In our gas control valve a small rubber disc rides in the end of a moving armature. This part keeps the disc in place and supports the hub of the flat spring that closes the valve. Heights are from the disc's lower face, upwards.

- Disc: 3 mm across, 1 mm thick, pushed down by a 0.9 N/mm coil spring compressed 1.3 mm.
- Armature nose: 4.53 mm across, tip at 0.2 mm, shoulder at 2.75 mm.
- Spring hub: 4.6 to 6.4 mm across, 0.15 mm thick, against that shoulder. Its underside must sit at 2.6 ±0.02 mm, which sets the closing force. It pushes down with up to 1.8 N, and its arms must stay free.
- Valve seat, from below: 0.7 mm across at the disc, widening to 3 mm at 1.1 mm below it.

Yearly need is 2,000. The gas is clean and dry.

One turned cup does both jobs. Its floor carries the rubber and its rim carries the spring hub, so a single 2.6 mm depth, held to 0.02 mm, sets the closing force.

The bore is 4.5 mm, a 0.03 mm press on the armature's nose. The press has to hold only 1.8 N from the flat spring and 0.9 × 1.3 = 1.2 N from the coil spring, 3 N in all, so no thread or crimp is needed. The nose stops 0.2 mm short of the floor, which leaves the rim to locate the hub.

The floor is 0.3 mm thick with a 2.2 mm hole. It holds the disc by a 0.4 mm ledge all round, and the seat's cone, about 1.3 mm across at that depth, enters freely. The outside is 6 mm, inside the hub's 6.4 mm, so the spring arms flex clear of it.

316L needs no plating, which would alter the depth. The cap is tumbled and passivated.

CAD program (OpenSCAD, mm):

```openscad
// Seal cap.

$fn = 96;

PRELOAD = 0.2;
SPRING_Z = 18;
SEAT_Z = 15.6;
NOSE_D = 4.5;
CAP_D = 6;
CAP_LIP = 0.3;
CAP_HOLE = 2.2;

LEDGE = SPRING_Z + PRELOAD - SEAT_Z;  // the cap's rim holds the hub of the flat spring above its free plane

eps = 0.01;

difference() {
    translate([0, 0, -CAP_LIP])
        cylinder(d = CAP_D, h = CAP_LIP + LEDGE);
    cylinder(d = NOSE_D, h = LEDGE + eps);
    translate([0, 0, -CAP_LIP - eps])
        cylinder(d = CAP_HOLE, h = CAP_LIP + LEDGE + 2 * eps);
}
```
